The welded pedestal of a heavy robot arm needs a top on which the arm's cast base is bolted. Positions are from the drum's centre.

- Below: a drum 1,060 mm across with a 12 mm wall, and two upright ribs 15 mm thick at y = ±257, all welded on.
- Above: a flat foot 660 mm square, hollow inside 575 mm diameter. Eight M20 screws reach 25 mm below its sole at (±292, ±222) and (±222, ±292).
- Two pins with 16 mm shanks, which reach 18 mm below the sole, stand at 45° and 225° on a 730 mm circle and locate the foot.
- Loads: 23.5 kN m tilting in any direction; 39 kN m of twist when the arm hits its stop.
- The seat must be flat after welding. Indoors, painted.
- 3,000 a year.

The plate must give strong threads and a flat seat on a structure that welding will pull out of shape. It is S235, which welds to the drum without preheating, flame-cut from 30 mm plate. Once the pedestal is welded and stress-relieved, it is faced to 25 mm and drilled, so neither seat nor hole pattern inherits the distortion.

At 25 mm the M20 screws find thread over their whole reach. Tilting pulls the worst one with 23.5 × 0.367 / 0.538 = 16 kN. The tapped holes go through and pass the ribs' faces by 17.5 mm.

The two pin holes lie right above the ribs. They are blind, reamed 18 deep, so a pressed pin has a floor and the drill stays out of the weld.

The middle carries nothing, so a 400 mm opening takes out 25 kg. The top rim is broken by 0.3 mm for hands.

CAD program (build123d, mm):

```python
"""Top plate."""

import math
from typing import NamedTuple
from build123d import *

EDGE_BREAK = 0.3  # on cut edges that a hand meets
PITCH = {3: 0.5, 4: 0.7, 5: 0.8, 6: 1, 8: 1.25, 10: 1.5, 12: 1.75, 16: 2, 20: 2.5, 24: 3}
DRILL_POINT = 118
WAYS = {"+X": (1, 0, 0), "-X": (-1, 0, 0), "+Y": (0, 1, 0), "-Y": (0, -1, 0), "+Z": (0, 0, 1), "-Z": (0, 0, -1)}


class Holes(NamedTuple):
    """Like holes from a face that looks along `way` at `level`. A tapped hole is drilled three pitches deeper, or to `drilled`."""
    way: str
    level: float
    points: list
    d: float
    depth: float
    kind: str = "drill"
    drilled: float = 0

    @property
    def drill_size(self):
        return {"drill": self.d, "ream": self.d - 0.2, "tap": self.d - PITCH.get(self.d, 0)}[self.kind]

    @property
    def drill_depth(self):
        return self.drilled or self.depth + (3 * PITCH[self.d] if self.kind == "tap" else 0)


class Seat(NamedTuple):
    """A round seat or spot face with its floor at `level` and a wall `rise` high. `cored` is open already; `lead` chamfers the mouth."""
    way: str
    level: float
    points: list
    d: float
    rise: float
    cored: float = 0
    lead: float = 0


class Diamond(NamedTuple):
    """A pilot or a round dowel places a piece, and a diamond pin only clocks it: its lands stand across the line between the two, which may lie nearer or further apart than drawn.
    Its shank is pressed into a blind hole, and the piece that goes over its smaller head keeps it there."""
    shank: float
    length: float
    head: float
    height: float
    play: float


BASE_PIN = Diamond(16, 18, 12, 20, 0.1)


class Flat(NamedTuple):
    """A milled face at `level` within the rectangle `box`, whose corners have the cutter's radius."""
    way: str
    level: float
    box: tuple
    rise: float
    cutter: float = 63


def spot(way, level, point=(0, 0)):
    """A point of a face: its two coordinates in the order x, y, z, with the level in the place of the face's own axis."""
    at = list(point[:2])
    at.insert("XYZ".index(way[1]), level)
    return Vector(*at)


def facing(way, level=0, point=(0, 0)):
    return Plane(spot(way, level, point), x_dir=(0, 1, 0) if way[1] == "X" else (1, 0, 0), z_dir=WAYS[way])


def polar(radius, angle, centre=(0, 0)):
    return centre[0] + radius * math.cos(math.radians(angle)), centre[1] + radius * math.sin(math.radians(angle))


def bolt_circle(d, count, start=0, centre=(0, 0)):
    return [polar(d / 2, start + 360 * k / count, centre) for k in range(count)]


def grid(firsts, seconds):
    return [(a, b) for a in firsts for b in seconds]


def oblong(a0, b0, a1, b1, r):
    return [(a0 + r, b0 + r, r), (a1 - r, b0 + r, r), (a1 - r, b1 - r, r), (a0 + r, b1 - r, r)]


def tangents(circles):
    """An outline runs anticlockwise round circles (a, b, radius; hollow if negative). For each: where it arrives, passes and leaves."""
    normals = []
    for (a0, b0, r0), (a1, b1, r1) in zip(circles, circles[1:] + circles[:1]):
        normals.append(math.degrees(math.atan2(b1 - b0, a1 - a0) - math.acos((r0 - r1) / math.hypot(a1 - a0, b1 - b0))))
    arcs = []
    for (a, b, r), arrive, leave in zip(circles, normals[-1:] + normals, normals):
        sweep = (leave - arrive) % 360 if r > 0 else -((arrive - leave) % 360)
        arcs.append([polar(r, arrive + sweep * part, (a, b)) for part in (0, 0.5, 1)])
    return arcs


def outline(circles, way="+Z", level=0):
    """The sketch of such an outline on a face."""
    arcs = tangents(circles)
    with BuildSketch(facing({"X": "+X", "Y": "-Y", "Z": "+Z"}[way[1]], level)) as sketch:
        with BuildLine():
            for circle, arc, following in zip(circles, arcs, arcs[1:] + arcs[:1]):
                if circle[2]:
                    ThreePointArc(*arc)
                Line(arc[2], following[0])
        make_face()
    return sketch.sketch.face()


def chamfered(profile):
    """The corners (radius, z) of a turned profile given as (diameter, z) or (diameter, z, chamfer)."""
    points, corners = [Vector(p[0] / 2, p[1]) for p in profile], []
    for k, (given, here) in enumerate(zip(profile, points)):
        sides = (points[k - 1], points[(k + 1) % len(points)])
        corners += [here + (side - here).normalized() * given[2] for side in sides] if len(given) > 2 else [here]
    return [(p.X, p.Y) for p in corners]


def turned(profile, way="+Z", level=0, point=(0, 0), mode=Mode.ADD, blend=False):
    """Revolves a profile of (diameter, z). A third size chamfers that corner or, with `blend`, rounds it."""
    plane = facing(way, level, point)
    with BuildSketch(Plane(plane.origin, plane.x_dir, -plane.y_dir)) as section:
        with BuildLine():
            Polyline([(p[0] / 2, p[1]) for p in profile] if blend else chamfered(profile), close=True)
        make_face()
        for d, z, radius in (p for p in profile if blend and len(p) > 2):
            fillet(section.vertices().sort_by_distance((d / 2, z, 0))[0], radius)
    return revolve(section.sketch, Axis(plane.origin, plane.z_dir), mode=mode)


def hollow_of(feature):
    """The profile that a hole or seat takes away, from its level."""
    if isinstance(feature, Seat):
        d, rise, lead = feature.d, feature.rise, feature.lead
        mouth = [(d, rise - lead), (d + 2 * lead, rise)] if lead else [(d, rise)]
        return [(feature.cored, 0), (d, 0), *mouth, (feature.cored, rise)]
    size, deep = feature.drill_size, feature.drill_depth
    step = [(size, -feature.depth)] * (size < feature.d) + [(size, -deep)] * (deep > feature.depth)
    return [(0, 0), (feature.d, 0), (feature.d, -feature.depth), *step, (0, -deep - size / 2 / math.tan(math.radians(DRILL_POINT / 2)))]


def machine(*features):
    """Cuts flats, seats and holes into the part that is being built."""
    for feature in features:
        if isinstance(feature, Flat):
            extrude(outline(oblong(*feature.box, feature.cutter / 2), feature.way, feature.level), feature.rise, dir=WAYS[feature.way], mode=Mode.SUBTRACT)
        else:
            hollow = turned(hollow_of(feature), feature.way, mode=Mode.PRIVATE)
            with Locations([spot(feature.way, feature.level, p) for p in feature.points]):
                add(hollow, mode=Mode.SUBTRACT)


FOOT_POINTS = grid((-292, 292), (-222, 222)) + grid((-222, 222), (-292, 292))
BASE_DOWELS = bolt_circle(730, 2, 45)
DRUM_D = 1060
TOP_PLATE_H = 25
TOP_PLATE_TAPS = Holes("+Z", TOP_PLATE_H, FOOT_POINTS, 20, TOP_PLATE_H + 5, "tap")
TOP_PLATE_DOWELS = Holes("+Z", TOP_PLATE_H, BASE_DOWELS, 16, BASE_PIN.length, "ream", BASE_PIN.length)

with BuildPart() as plate:
    with BuildSketch():
        Circle(DRUM_D / 2)
        Circle(200, mode=Mode.SUBTRACT)
    extrude(amount=TOP_PLATE_H)
    chamfer(plate.faces().sort_by(Axis.Z)[-1].outer_wire().edges(), EDGE_BREAK)
    machine(TOP_PLATE_TAPS, TOP_PLATE_DOWELS)

result = plate.part
```
